A removable cover protects the drive of a flask shaker from spilled culture. It stands on posts above the chamber floor, and this gasket closes the gap.

- Gap, fixed by the posts: 8.1 mm.
- Cover outline: 356 × 436 mm with 15 mm corner radii; its centre is the datum.
- Posts, 7.1 mm in diameter, at (±159, ±62), (±159, ±186) and (0, ±199). The gasket goes outside them and may not stick out beyond the cover.
- The cover is 1.2 mm sheet, held by ten M4 screws.
- It must hold back about 10 mm of culture or water at up to 60 °C, and stand 70% ethanol.
- The cover comes off for service and must seal again.
- Quantity: 400 a year.

With only 10 mm of liquid outside, the gasket needs steady contact more than pressure. Closed-cell EPDM foam gives that on thin sheet and doesn't soak up the spill.

I make it 11 mm thick. In the 8.1 mm gap it is squeezed by 26%, which leaves some reserve for waviness in cover and floor. The posts fix the gap, so it comes back the same after each service. The foam takes some set in the warm chamber, though, so a gasket that no longer stands clearly above the posts when the cover is off must be replaced.

The ring is 15 mm wide: 356 × 436 mm outside, 326 × 406 mm inside. That fills the cover's edge and passes the posts with about 0.45 mm to spare.

It is cut in one piece with a steel-rule die. Four strips would waste less foam, but each corner would be a joint and a possible leak. The 15 mm corner radii match the cover.

The model, in CadQuery:

```python
"""Hatch gasket, not yet squeezed. The cover's centre is at x = 0, y = 460; z = 0 is the top of the chamber floor."""

import cadquery as cq

HATCH = (300, 380)
HATCH_Y = 460
HATCH_LAP = 28
GASKET_W = 15
GASKET_T = 11


def hatch_outline(lap):
    return cq.Sketch().rect(HATCH[0] + 2 * lap, HATCH[1] + 2 * lap).vertices().fillet(15).reset()


plane = cq.Workplane("XY", origin=(0, HATCH_Y, 0))
opening = plane.placeSketch(hatch_outline(HATCH_LAP - GASKET_W)).extrude(GASKET_T)

result = plane.placeSketch(hatch_outline(HATCH_LAP)).extrude(GASKET_T).cut(opening)
```
